Design the housing that turns about a robot's elbow and carries forearm and four motors. Datum: elbow axis is x; z runs along the forearm, whose axis lies at x 0, y 210.
- Elbow reducer on a face at x −130: body 202, 43 deep, sixteen M8 on 222.
- Its motor, from the other side, at x −60: pilot 130, four M10 on 165.
- Forearm flange 222 at z 154: twelve M8 on 205, 8 mm dowel at x 102.5.
- Three wrist motors from behind at z 55: pilot 80, four M6 on 100. They stand 69, 68 and 68 from the forearm's axis, at 150°, 30° and 270° from x.
- The teeth of their gears run in grease at z 84–130, within 105 of that axis. The innermost shaft on that axis ends at z 75.
- Also carried: a junction box at x 118 on two M5 164 apart, a hose bracket at x −118 on two M8 30 apart, and in front an M10 eye bolt and three M8 for equipment. A 6 mm pin in the barrel sets the elbow's zero.
- Peak drive torque 3.2 kN·m.
- At −3° and 168° of bend, buffers on the lower arm, 152 from the elbow axis at x −144, are struck with 100 kN and give about half their 40 mm.
- Quantity: 400 a year.

A blow of 100 kN at 152 mm is 15 kN·m, nearly five times the drive's peak. So the housing is ductile iron, and two solid ears on its barrel meet the buffers directly; the torque of the moving arm's share bypasses the reducer's gears, and only the motor's own inertia still loads them. But the reducer's main bearings hold the housing against the buffer, and take about 100 kN across the axis. Their momentary radial rating must cover that before the reducer is ordered. Each ear is set to lie square to its buffer 8° after first touch, when the buffer is squeezed to about half.

One sand core forms the gear chamber, 60 mm high and 196 wide, which clears the gears by 3 mm or more and the end of the innermost shaft by 2 mm. The side walls are 22 mm, the floor that carries the wrist motors 18 mm.

The three motors share one level behind, so their faces are milled from one side. Below the sloping cast front, the forearm sits in a recess 15 to 19 mm deep, which centres it. The seats of reducer and elbow motor lie on one axis, and their pilots are finished in one holding. Threaded ports let grease in and out of both chambers.

The model, in CadQuery:

```python
"""Elbow housing."""

import math
import cadquery as cq

ELBOW_OFFSET = 210
STOCK = 3  # on cast faces that are machined
LEAD_IN = 0.5
PITCH = {3: 0.5, 4: 0.7, 5: 0.8, 6: 1, 8: 1.25, 10: 1.5, 12: 1.75, 16: 2, 20: 2.5}
TAP_DRILL = {3: 2.5, 4: 3.3, 5: 4.2, 6: 5, 8: 6.8, 10: 8.5, 12: 10.2, 16: 14, 20: 17.5}
SIDES = {"+X": ((1, 0, 0), (0, 0, 1)), "-X": ((-1, 0, 0), (0, 0, 1)), "+Y": ((0, 1, 0), (1, 0, 0)),
         "-Y": ((0, -1, 0), (1, 0, 0)), "+Z": ((0, 0, 1), (1, 0, 0)), "-Z": ((0, 0, -1), (1, 0, 0))}


def polar(length, angle):
    return length * math.cos(math.radians(angle)), length * math.sin(math.radians(angle))


def facing(side, at=(0, 0, 0)):
    """The plane through a point that looks to one side."""
    return cq.Plane(at, SIDES[side][1], SIDES[side][0])


def spots(side, at, offsets):
    return [facing(side, at).toWorldCoords((u, v, 0)) for u, v in offsets]


def circle_of(side, at, pcd, count):
    """A bolt circle; it starts half a pitch off the plane's x."""
    return spots(side, at, [polar(pcd / 2, 180 / count + 360 * k / count) for k in range(count)])


def turns(corners):
    """Each corner (u, v) as its point, and each (u, v, radius) as the start, middle and end of its arc."""
    points, out = [cq.Vector(*c[:2]) for c in corners], []
    for k, (corner, p) in enumerate(zip(corners, points)):
        if len(corner) < 3:
            out.append([(p.x, p.y)])
            continue
        a, b, r = (points[k - 1] - p).normalized(), (points[(k + 1) % len(points)] - p).normalized(), corner[2]
        half = a.getAngle(b) / 2
        arc = [p + a * (r / math.tan(half)), p + (a + b).normalized() * (r / math.sin(half) - r), p + b * (r / math.tan(half))]
        out.append([(q.x, q.y) for q in arc])
    return out


def rounded(workplane, corners):
    """A polygon through (u, v) or (u, v, corner radius)."""
    arcs = turns(corners)
    path = workplane.moveTo(*arcs[0][0])
    for arc, after in zip(arcs, arcs[1:] + arcs[:1]):
        if len(arc) > 1:
            path = path.threePointArc(arc[1], arc[2])
        path = path.lineTo(*after[0])
    return path.close()


def spun(profile, plane="XZ"):
    """A body of revolution about the plane's y, through (r, y) or (r, y, corner radius)."""
    return rounded(cq.Workplane(plane), profile).revolve(360, (0, 0, 0), (0, 1, 0))


def along_x(x, corners):
    return rounded(cq.Workplane("YZ", origin=(x, 0, 0)), corners)


def lofted(sections):
    return cq.Workplane(obj=cq.Solid.makeLoft([section.val() for section in sections], True))


def placed(tool, side, points):
    """A tool with its mouth at each of the points."""
    return [tool.val().moved(cq.Location(facing(side, p))) for p in points]


def seat(side, points, d, depth=0, rise=STOCK):
    """A round face or a plain bore."""
    return placed(cq.Workplane("XY", origin=(0, 0, -depth)).circle(d / 2).extrude(depth + rise + 1), side, points)


def bore(side, points, d, depth):
    """A fitting bore with a lead-in, in a face that is already machined."""
    r, low, lead = d / 2, -depth or -2 * LEAD_IN, LEAD_IN
    return placed(spun([(0, low), (r, low), (r, -lead), (r + lead + 0.2, 0.2), (r + lead + 0.2, 1), (0, 1)]), side, points)


def through_bore(side, at, d, depth):
    """A fitting bore that is cut from behind, in line with the seat there; only its lead-in is cut from the front."""
    behind = {"+": "-", "-": "+"}[side[0]] + side[1]
    sunk = facing(side, at).toWorldCoords((0, 0, -depth))
    return bore(behind, [sunk], d, depth + STOCK + 1) + bore(side, [at], d, 0)


def pocket(side, points, u, v, radius, depth):
    tool = cq.Workplane("XY", origin=(0, 0, -depth)).rect(u, v).extrude(depth + 1).edges("|Z").fillet(radius)
    return placed(tool, side, points)


def reamed(side, points, d, depth):
    return seat(side, points, d, depth, 0)


def tapped(side, points, d, depth, fine=0):
    """Tapped holes; fine is the pitch, if it isn't coarse."""
    pitch, drill = (fine, d - fine) if fine else (PITCH[d], TAP_DRILL[d])
    r, core, floor = d / 2, drill / 2, -depth - 3 * pitch
    return placed(spun([(0, floor), (core, floor), (core, -depth), (r, -depth), (r, 1), (0, 1)]), side, points)


PLUG_D = 10
PLUG_PITCH = 1


def port(side, points, wall):
    """Grease ports through a wall"""
    return tapped(side, points, PLUG_D, wall + 3 * PLUG_PITCH, PLUG_PITCH)


MAIN_MOTOR = {"pilot": 130, "pcd": 165}
WRIST_MOTOR = {"pilot": 80, "pcd": 100}
REDUCER_3 = {"flange": 238, "body": 202, "below": 43, "case_bolts": (222, 16)}  # bolts: pcd, count
DOWEL_D = 8
DOWEL_L = 16
DOWEL_OUT = 6
ZERO_PIN_D = 6
EYE_M = 10
EYE_STUD = 17
JUNCTION = (150, 110)  # along y, along z
JUNCTION_HOLES = [(0, -82), (0, 82)]
ELBOW_BUFFER_HIGH = 40
STOP_LUG_X = -144
STOP_LUG_W = 60
ELBOW_STOPS = (-3, 168)
ELBOW_SQUEEZE = 8  # so many degrees further on, an ear lies square to its buffer, at half of its height
ELBOW_HALF_W, ELBOW_PARTING, ELBOW_FRONT, ELBOW_BACK, ELBOW_TOP = 120, -68, 168, 55, 330
ELBOW_BARREL_R, ELBOW_RIM, ELBOW_SEAT, MOTOR_3_SEAT = 130, -165, -130, -60
APRON = ((-106, 66), (-48, ELBOW_FRONT))  # y, z of its lip and its shoulder
GEARBOX_FLOOR, GEARBOX_ROOF, GEARBOX_MOUTH, GEARBOX_HALF_W = 73, 133, 112, 98


def elbow_outline(x, inset):
    (y0, z0), (y1, _) = APRON
    front, back, top = ELBOW_FRONT + 5 - inset, ELBOW_BACK - 7 + inset, ELBOW_TOP + 3 - inset
    return along_x(x, [(y0 - 4 + inset, z0 - 2 + inset, 5), (66 + inset, z0 - 2 + inset, 12), (84 + inset, back, 12),
                       (top, back, 30), (top, front, 16), (y1 + inset, front, 34)])


def elbow_ear(way, bend):
    face = (STOP_LUG_W + ELBOW_BUFFER_HIGH) / 2
    sections = [along_x(x, [(way * (face - grow), -100), (way * (face - grow), -170 - grow, 4),
                            (way * (face + 22 + grow), -170 - grow, 12), (way * (face + 56 + grow), -58)])
                for x, grow in ((ELBOW_RIM + 4, 0), (ELBOW_PARTING, 2))]
    return lofted(sections).rotate((0, 0, 0), (1, 0, 0), way * ELBOW_SQUEEZE - bend)


def elbow_skin():
    (y0, z0), (y1, z1) = APRON
    body = (lofted([elbow_outline(-ELBOW_HALF_W, 1.5), elbow_outline(ELBOW_PARTING, 0), elbow_outline(ELBOW_HALF_W, 4)])
            .faces("|X").edges().fillet(4))
    bay = [along_x(x, [(y0 - 14 - g, z0 - 46), (110 + g, z0 - 46), (82 + g, 76, 12),
                       (82 + g, z1 - 14 + g, 16), (y1 + 14 - g, z1 - 14 + g, 22)])
           for x, g in ((ELBOW_PARTING, 0), (ELBOW_HALF_W + 2, 5))]
    body = body.cut(lofted(bay))
    for way in (-1, 1):
        corner = [(way * 70, ELBOW_TOP + 16), (way * 136, ELBOW_TOP - 50), (way * 136, ELBOW_TOP + 16)]
        body = body.cut(cq.Workplane("XY").polyline(corner).close().extrude(200))
    axis = cq.Plane((0, 0, 0), (0, 0, -1), (0, -1, 0))  # its y runs along x
    body = body.union(spun([(0, ELBOW_RIM), (ELBOW_BARREL_R - 2, ELBOW_RIM, 3), (ELBOW_BARREL_R + 0.5, ELBOW_PARTING),
                            (102, ELBOW_PARTING + 3), (100, MOTOR_3_SEAT + STOCK), (0, MOTOR_3_SEAT + STOCK)], axis))
    for way, bend in zip((1, -1), ELBOW_STOPS):
        body = body.union(elbow_ear(way, bend))
    return body.cut(spun([(0, -84), (97.5, -84, 3), (99, ELBOW_SEAT - STOCK), (121, ELBOW_SEAT - STOCK),
                          (122, ELBOW_RIM - 5), (0, ELBOW_RIM - 5)], axis))  # room for reducer 3


def elbow_room():
    """The gear chamber and its mouth"""
    y0, y1 = 99, ELBOW_TOP - 12
    mouth = cq.Workplane("XY", origin=(0, ELBOW_OFFSET, GEARBOX_ROOF - 10)).circle(GEARBOX_MOUTH / 2).extrude(70)
    return (cq.Workplane("XY", origin=(0, (y0 + y1) / 2, GEARBOX_FLOOR))
            .rect(2 * GEARBOX_HALF_W, y1 - y0).extrude(GEARBOX_ROOF - GEARBOX_FLOOR)
            .edges("|Z").fillet(44)
            .faces("|Z").edges().fillet(6)
            .union(mouth))


FOREARM_ROOT = 154
FOREARM_FLANGE_D = 222
TRANSFER_MODULE = 2
TRANSFER_TEETH = {4: 43, 5: 38, 6: 33}
PINION_TEETH = {4: 26, 5: 30, 6: 35}
TRANSFER_REACH = {n: TRANSFER_MODULE * (teeth + PINION_TEETH[n]) / 2 for n, teeth in TRANSFER_TEETH.items()}
MOTOR_ANGLE = {4: 150, 5: 30, 6: 270}
WRIST_MOTORS = {n: cq.Vector(*polar(TRANSFER_REACH[n], a), ELBOW_BACK) + cq.Vector(0, ELBOW_OFFSET, 0)
                for n, a in MOTOR_ANGLE.items()}
FOREARM_BOLTS = (205, 12)  # pcd, count
FOREARM_DOWEL = (FOREARM_BOLTS[0] / 2, ELBOW_OFFSET, FOREARM_ROOT)
BRACKET_X, JUNCTION_AT = 2 - ELBOW_HALF_W, (ELBOW_HALF_W - 2, 190, 108)
BRACKET_SCREWS = [(250, 92), (250, 122)]
EYE_AT, APRON_HOLES = (5, 74, ELBOW_FRONT + 2), [(x, 54, ELBOW_FRONT + 4) for x in (-16, 20, 56)]
ELBOW_PORTS = [
    *port("+X", [(MOTOR_3_SEAT, -90, 0), (MOTOR_3_SEAT, 0, 90)], 24),  # reducer 3
    *port("-X", [(-ELBOW_HALF_W, 170, 106)], ELBOW_HALF_W - GEARBOX_HALF_W),  # transfer gears
    *port("+Y", [(0, ELBOW_TOP + 1, 106)], 13)]
ELBOW_CUTS = [
    *ELBOW_PORTS,
    # reducer 3: face, pilot and screws
    *seat("-X", [(ELBOW_SEAT, 0, 0)], REDUCER_3["flange"] + 2),
    *bore("-X", [(ELBOW_SEAT, 0, 0)], REDUCER_3["body"], REDUCER_3["below"] + 1),
    *tapped("-X", circle_of("-X", (ELBOW_SEAT, 0, 0), *REDUCER_3["case_bolts"]), 8, 16),
    # bracket
    *pocket("-X", [(-ELBOW_HALF_W, 262, 130)], 116, 76, 8, 2),
    *tapped("-X", [(BRACKET_X, y, z) for y, z in BRACKET_SCREWS], 8, 12),
    # motor 3: face, pilot and screws
    *seat("+X", [(MOTOR_3_SEAT, 0, 0)], 206),
    *through_bore("+X", (MOTOR_3_SEAT, 0, 0), MAIN_MOTOR["pilot"], 26),
    *tapped("+X", circle_of("+X", (MOTOR_3_SEAT, 0, 0), MAIN_MOTOR["pcd"], 4), 10, 14),
    # junction box
    *pocket("+X", [cq.Vector(*JUNCTION_AT) + cq.Vector(2, 0, 0)], JUNCTION[1] + 4, JUNCTION[0] + 32, 8, 2),
    *tapped("+X", spots("+X", JUNCTION_AT, JUNCTION_HOLES), 5, 10),
    # forearm recess
    *seat("+Z", [(0, ELBOW_OFFSET, ELBOW_FRONT)], FOREARM_FLANGE_D, ELBOW_FRONT - FOREARM_ROOT, 5),
    # eye bolt
    *seat("+Z", [EYE_AT], 31),
    *tapped("+Z", [EYE_AT], EYE_M, EYE_STUD + 7),
    # equipment
    *tapped("+Z", APRON_HOLES, 8, 20),
    # forearm screws and dowel
    *tapped("+Z", circle_of("+Z", (0, ELBOW_OFFSET, FOREARM_ROOT), *FOREARM_BOLTS), 8, 13),
    *reamed("+Z", [FOREARM_DOWEL], DOWEL_D, DOWEL_L - DOWEL_OUT),
    # zero pin
    *reamed("-Z", [(STOP_LUG_X, 0, 1 - ELBOW_BARREL_R)], ZERO_PIN_D, 9),
    # face of motors 4 and 5, face of motor 6
    *pocket("-Z", [(0, 263, ELBOW_BACK - 7)], 270, 150, 12, 7),
    *pocket("-Z", [(0, 146, ELBOW_BACK - 7)], 100, 108, 6, 7),
    # wrist motors: pilots and screws
    *bore("-Z", list(WRIST_MOTORS.values()), WRIST_MOTOR["pilot"], GEARBOX_FLOOR - ELBOW_BACK + 2),
    *tapped("-Z", [p for at in WRIST_MOTORS.values() for p in circle_of("-Z", at, WRIST_MOTOR["pcd"], 4)], 6, 12)]

housing = elbow_skin().cut(elbow_room())

result = cq.Workplane(obj=housing.val().cut(*ELBOW_CUTS).clean())
```
